Every robot waiter, 150 a year, carries a 5.2 kg battery pack on its steel floor plate, and this tray keeps the pack from sliding sideways while letting it be drawn out to the rear. The pack is 166 mm wide, 140 front to back and 125 high, with edges rounded to 3 mm. Measured from the pack's centre, the plate offers two 4.5 mm holes on the centre line, 38 mm ahead and behind; two 25 mm straps, 24 mm to each side, run round pack, tray and plate, passing down close against the pack's front and rear faces. Allow for a sideways jolt of 1 g, about 51 N, and for damp air.

The pack must slide out rearward and stay put sideways, so the tray is a channel: a floor with two upright sides and open ends. It is 2 mm mild steel, laser cut, bent twice and zinc plated against damp.

Inside it is 170 mm wide, which leaves 2 mm on each side of the pack. That is also the bends' inside radius, so the pack lies on the flat floor and doesn't ride up the corners. The sides stand 25 mm high, enough to catch the pack low down; the straps do the rest.

The tray is 138 mm long, 1 mm short of the pack at each end, so its edges can't chafe the straps. Two M4 clinch studs are pressed into the floor and go down through the plate's holes. Their heads lie flush under the pack, and they stand on the centre line, clear of both straps.

The part in OpenSCAD (millimetres):

```openscad
// Battery tray.

$fn = 96;
eps = 0.01;

SHEET = 2;  // brackets
BATTERY = [166, 140, 125];  // the pack's size; the part is drawn about its centre
BATTERY_LIP = 25;
BATTERY_STUDS = [[0, -38], [0, 38]];

bend = SHEET;  // every bend has one thickness of radius inside
x = BATTERY[0] / 2 + SHEET - bend;  // the middle of the bends
z = SHEET + bend;

// A U filled up to the height top, with corners of radius r about the middles of the bends.
module trough(r, top) {
    hull() {
        for (side = [-1, 1])
            translate([side * x, z])
                circle(r);
        translate([-x - r, z])
            square([2 * (x + r), top - z]);
    }
}

module section() {
    difference() {
        trough(bend + SHEET, BATTERY_LIP);
        trough(bend, BATTERY_LIP + eps);
    }
}

// Holes down through a depth of material that starts at z = 0.
module bore(places, d, depth, over = 1) {
    for (place = places)
        translate([place[0], place[1], -over])
            cylinder(d = d, h = depth + 2 * over);
}

difference() {
    rotate([90, 0, 0])
        linear_extrude(height = BATTERY[1] - 2, center = true)
            section();
    bore(BATTERY_STUDS, 4, SHEET);  // for clinch studs
}
```
